When a screw feeder is lifted off its machine for cleaning, it has to go back to the same spot, or the robot will miss the screws. Design a locator that stays on the deck and keeps the setting.

The feeder is 120 mm wide with square lower corners. Take its centre line and its back face as datums. The brackets that hold it down reach 18 mm out from its sides and end 40 mm ahead of the back face. Two M4 threads, in posts under 4.5 mm holes in the 2 mm deck, lie 71 mm either side of the centre line and 18 mm ahead of the back face. The feeder's place is set once, within 3 mm forwards or backwards, and the locator must follow it. Table carriages pass on both sides, 78 mm from the centre line and 6 mm above the deck. The feeder's leads leave its back 5 mm above the deck. There is 30 mm of free deck behind it. The deck gets wiped down and takes knocks from dropped screws. We need 300 a year.

The feeder only needs stops behind it and at its two rear corners, so a flat U lying on the deck does the job. It is laser-cut from 2 mm stainless 304, with no bends, and needs no paint that wiping or dropped screws could wear off.

The opening is 120.2 mm wide, which leaves 0.1 mm a side for dropping the feeder in. Two 4 mm round reliefs keep its square corners from riding on the cut's inner radii. The arms reach 30 mm forward along the sides, and a 14 mm strip joins them behind.

Slots of 4.5 × 10.5 mm let the fence follow the feeder by 3 mm each way. It is then tightened once and left alone.

The overall width is 156 mm, so the edges end in line with the passing carriages. Sheet, washer and button head stack up to 5 mm, which is under their 6 mm.

CAD program (build123d, mm):

```python
"""Presenter fence.

The presenter is the feeder. Its centre line is x = 0 and its back face y = 458, with +y to the rear; the deck's top is z = 0.
"""

from build123d import *

SHEET = 2
BAR_YS = (135, 280, 420)
PRESENTER_Y = 266
PRESENTER = (120, 192, 150)
ANGLE = (18, 150, 22)
POST_X, POST_YS, ADJUST = 71, (-14, 0, 20), 3
CLEAR = {3: 3.4, 4: 4.5, 5: 5.5, 6: 6.6}
WAYS = {"+X": (1, 0, 0), "-X": (-1, 0, 0), "+Y": (0, 1, 0), "-Y": (0, -1, 0), "+Z": (0, 0, 1), "-Z": (0, 0, -1)}
CUT = Mode.SUBTRACT


def span(size, middle=0):
    return middle - size / 2, middle + size / 2


def spots(side, level, points=((0, 0),)):
    """Places on the face that looks toward side; the points are the two other coordinates."""
    k = "XYZ".index(side[1])
    return [Plane((*p[:k], level, *p[k:]), (0, 1, 0) if k == 0 else (1, 0, 0), WAYS[side]).location for p in points]


def area(x, y, mode=Mode.ADD, r=0):
    with Locations((sum(x) / 2, sum(y) / 2)):
        if r:
            RectangleRounded(abs(x[1] - x[0]), abs(y[1] - y[0]), r, mode=mode)
        else:
            Rectangle(abs(x[1] - x[0]), abs(y[1] - y[0]), mode=mode)


def pad(places, a, b, r, height, mode=Mode.ADD):
    """A rectangle with round corners, raised from each place or, with CUT, sunk into it."""
    with BuildSketch(*places, mode=Mode.PRIVATE) as outline:
        area(span(a), span(b), r=r)
    extrude(outline.sketch, -height if mode == CUT else height, mode=mode)


FENCE_Y = BAR_YS[2] + POST_YS[2]
FENCE_POSTS = [(x, FENCE_Y) for x in span(2 * POST_X)]

w, back = PRESENTER[0], PRESENTER_Y + PRESENTER[1]
with BuildPart() as fence:
    with BuildSketch():
        area(span(w + 2 * ANGLE[0]), (FENCE_Y - 12, back + 14), r=3)
        area(span(w + 0.2), (0, back), CUT)
        with Locations(*[(x, back) for x in span(w)]):
            Circle(2, mode=CUT)
    extrude(amount=SHEET)
    pad(spots("+Z", SHEET, FENCE_POSTS), CLEAR[4], CLEAR[4] + 2 * ADJUST, 2.2, SHEET, CUT)

result = fence.part
```
